The foot of a spraying boom's pedestal must spread its load onto a vehicle frame. Take the boom's slewing axis as the datum. Two frame rails run fore and aft, centred 320 mm either side, and end 530 mm ahead of it. They are tubes 80 mm wide with 24 mm corner radii, so their tops are flat over the middle 32 mm. A cross beam 510 mm behind the axis stands above the rails. A drum 880 mm across with a 12 mm wall is welded on top. So is a slewing stop, 45° to the left of straight ahead, 528 to 553 mm out and 200 mm wide at its foot. The boom tips the pedestal with about 52 kN·m in any direction. Sixteen 15 mm oil hoses and five cables come down through the middle and must twist as the boom slews. Sixty a year.

The drum is wider than the rails: the middle of its wall stands 98 mm outside the flats of their tops, so the plate has to bridge that overhang. In front and behind, the wall also crosses the 608 mm between those flats. Tipping puts up to 52 kN·m / (π × 434²) = 88 N/mm on the drum's wall. Sideways, over 98 mm, that bends 25 mm plate with about 83 MPa. Fore and aft, it bends the plate between the rails with 88 × 608² / 8 = 4.1 kN·m. The narrowest strip, 288 mm from the hole to the rear edge, takes that with about 136 MPa even without the drum's help, so S355 of that thickness has a good reserve.

It is one flat laser-cut plate, 1,028 × 980 mm. It ends flush with the rails in front and 12 mm short of the cross beam behind. Its width carries the drum with 50 mm to spare each side for the weld, and its front left corner takes the slewing stop. The corners have a 60 mm radius.

A 420 mm hole in the middle passes the hoses and cables with room to twist, and leaves 218 mm of plate inside the drum's wall.

The part in OpenSCAD (millimetres):

```openscad
// Pedestal base.

$fn = 360;

SUB_RAIL_X = [-1060, 3680];
DECK_X = [-1220, 2650];
SLEW_X = 3150;
PEDESTAL_T = 25;

eps = 0.1;

// A rectangle over two spans, with rounded corners.
module panel(u, v, radius) {
    offset(r = radius)
        offset(delta = -radius)
            translate([u[0], v[0]])
                square([u[1] - u[0], v[1] - v[0]]);
}

difference() {
    linear_extrude(height = PEDESTAL_T)
        panel([DECK_X[1] + 2 - SLEW_X, SUB_RAIL_X[1] - SLEW_X], [-490, 490], 60);
    translate([0, 0, -eps])
        cylinder(d = 420, h = PEDESTAL_T + 2 * eps);
}
```
